Two ball slides are stacked, and this part joins the lower slide's top rail to the upper slide's bottom rail at their front ends. It travels with them.

- Rails: 20 mm wide, back to back, 7 mm apart, front ends level. That end and the centre line are the datums; distances run rearward.
- Rail screws, M3 × 8: at 15 mm in the lower rail, at 25 mm in the upper.
- Belt idler: M4 × 30 screw and lock nut, crosswise at 6 mm, midway between the rails. Its 11 mm pack starts 12 mm to the belt side. It is pulled rearward with 310 N, 17.5 mm from the centre line.
- End stop: M4 × 8 cap screw at 25.5 mm, 14.5 mm to the far side, head seated 4 mm above the upper rail's back. It takes 95 N forward when stalled, about 120 N in a knock.
- A lug passes over the far side, 5 mm above the upper rail's back.
- Indoors, 200 a year.

With only one M3 screw in each rail, the part needs something else against the belt's twist of 310 N × 17.5 mm = 5.4 N m. I give it a far wall that stands beside both rails, 15 mm high and 8.9 mm thick. It has 0.1 mm of play to the rail in the pocket, while the thin lip on the belt side has 0.25 mm and stands clear.

The wall is also the seat of the stop screw. A 5 mm hole for its brass bush leaves nearly 2 mm on each side. The wall's top lies 4 mm above the upper rail's back, so the passing lug clears it by 1 mm.

PETG, filament printed, suits this shape at 200 a year. It stands on its nose, so the wall bends along the layers, and the wall grows out of the nose at 45° to print without support. The plate fills the 7 mm between the rails, and a pocket below takes 30 mm of the lower one.

CAD program (CadQuery, mm):

```python
"""Front middle insert, drawn upside down: the upper rail's back lies on z = 0, and the lower rail's pocket is above it.
The rails' front ends are at x = 0; +x runs rearward and +y to the belt's side."""

import math
import cadquery as cq

M3 = 3
M4 = 4
M4_CLEAR = 4.3
M4_NUT_AF = 7.1  # an ISO 10511 nut is pushed home in it
BUSH_HOLE = {M3: 4, M4: 5}  # for heat-set brass bushes, whose knurls melt into it
CAP_HEAD = 7  # ISO 4762 M4
LEAD_IN = 0.4  # chamfer on spigots, bores and pockets
RAIL_L = 300
RAIL_W = 20
RAIL_HOLE_END = 15
RAIL_HOLE_INNER = 25  # lets the screws of two stacked rails miss each other
INSERT_T = 7
LIP_H = 4
LIP_T = 2
INSERT_W = RAIL_W + 2 * LIP_T
INSERT_GRIP = 30  # length along the rail
FRONT_NOSE = 7  # length beyond the rail
INSERT_R = 1
LIP_PLAY = 0.25  # on the belt's side
WALL_PLAY = 0.1  # on the far side, where the rail is located and the belt's twist is taken
WALL_T = 5  # the far wall starts this far ahead of the rails' ends, in the nose
UPPER_LUG = 31
SEAT_W = 9  # of the wall that a stop screw stands on
UPPER_STROKE = 240
UPPER_STOP = RAIL_L - UPPER_STROKE - UPPER_LUG - CAP_HEAD / 2
STOP_Y = (RAIL_W + SEAT_W) / 2  # stop screw from the rails' middle
POCKET_END = 0.4  # play at the rail's end
AXLE_IN = 6  # idler screw from the rail's end
AXLE_L = 30
AXLE_TIP = 5.7  # of it lies in the lock nut and beyond
NUT_WINDOW = 5.3
TIP_ROOM = 1.5  # beyond the window
BEARING_W = 4
SHIM_T = 0.5
GUARD_T = 1
IDLER_STACK = 2 * (GUARD_T + SHIM_T + BEARING_W)
IDLER_NUT = AXLE_L - AXLE_TIP - IDLER_STACK  # lock nuts from the insert's belt side


def insert_blank(nose):
    pocket = (  # pocket for the rail
        cq.Workplane("XY", origin=(-POCKET_END, (LIP_PLAY - WALL_PLAY) / 2, INSERT_T))
        .box(2 * INSERT_GRIP, RAIL_W + LIP_PLAY + WALL_PLAY, LIP_H, centered=(False, True, False))
    )
    top = INSERT_T + LIP_H
    rim = cq.selectors.BoxSelector(
        (-1, -RAIL_W / 2 - 0.5, top - 0.1), (INSERT_GRIP + 1, RAIL_W / 2 + 0.5, top + 0.1)
    )
    return (
        cq.Workplane("XY", origin=(-nose, 0, 0))
        .box(nose + INSERT_GRIP, INSERT_W, top, centered=(False, True, False))
        .edges("|Z").fillet(INSERT_R)
        .cut(pocket)
        .edges(rim).chamfer(LEAD_IN)
    )


def far_wall(thickness):
    """It stands beside the rails on both faces of a middle insert, and grows out of the nose at 45 degrees, to print without support."""
    inner, outer = -(RAIL_W / 2 + WALL_PLAY), -(RAIL_W / 2 + thickness)
    slope = (
        cq.Workplane("XZ")
        .polyline([(-WALL_T, 0), (-WALL_T, -LIP_H), (0, -LIP_H), (-LIP_H, 0)]).close()
        .extrude(INSERT_W, both=True)
    )
    return (
        cq.Workplane("XY", origin=(0, 0, -LIP_H))
        .polyline([(-WALL_T, inner), (thickness - WALL_T, outer), (INSERT_GRIP, outer), (INSERT_GRIP, inner)]).close()
        .extrude(INSERT_T + 2 * LIP_H)
        .edges("|X and >Y").chamfer(LEAD_IN)
        .cut(slope)
    )


def axle_room(x, nut=IDLER_NUT):
    """Hole for an M4 screw across an insert, and the window for its lock nut, whose two slanted walls keep the nut from turning."""
    corner = M4_NUT_AF / math.sqrt(3)
    hole = (
        cq.Workplane("XZ", origin=(x, INSERT_W / 2, INSERT_T / 2))
        .circle(M4_CLEAR / 2)
        .extrude(nut + NUT_WINDOW + TIP_ROOM)
    )
    window = (
        cq.Workplane("XZ", origin=(x, INSERT_W / 2 - nut, 0))
        .polyline([(corner + LEAD_IN, 0), (corner, LEAD_IN), (corner, INSERT_T / 2), (corner / 2, INSERT_T),
                   (-corner / 2, INSERT_T), (-corner, INSERT_T / 2), (-corner, LEAD_IN), (-corner - LEAD_IN, 0)])
        .close()
        .extrude(NUT_WINDOW)
    )
    return hole.union(window)


def bush_room(x, y, thread, from_pocket, wall=0):
    """Hole through the plate, and any wall on it, for a heat-set bush, with a lead-in on the face that it goes in by."""
    r = BUSH_HOLE[thread] / 2
    start, way = (INSERT_T + wall, -1) if from_pocket else (-wall, 1)
    depth = way * (INSERT_T + 2 * wall)
    return (
        cq.Workplane("XZ", origin=(x, y, start))
        .polyline([(0, 0), (r + LEAD_IN, 0), (r, way * LEAD_IN), (r, depth), (0, depth)]).close()
        .revolve(360, (0, 0, 0), (0, 1, 0))
    )


result = (
    insert_blank(FRONT_NOSE)
    .union(far_wall(SEAT_W))
    .cut(axle_room(AXLE_IN))
    .cut(bush_room(RAIL_HOLE_END, 0, M3, True))
    .cut(bush_room(RAIL_HOLE_INNER, 0, M3, False))
    .cut(bush_room(UPPER_STOP, -STOP_Y, M4, False, LIP_H))
)
```
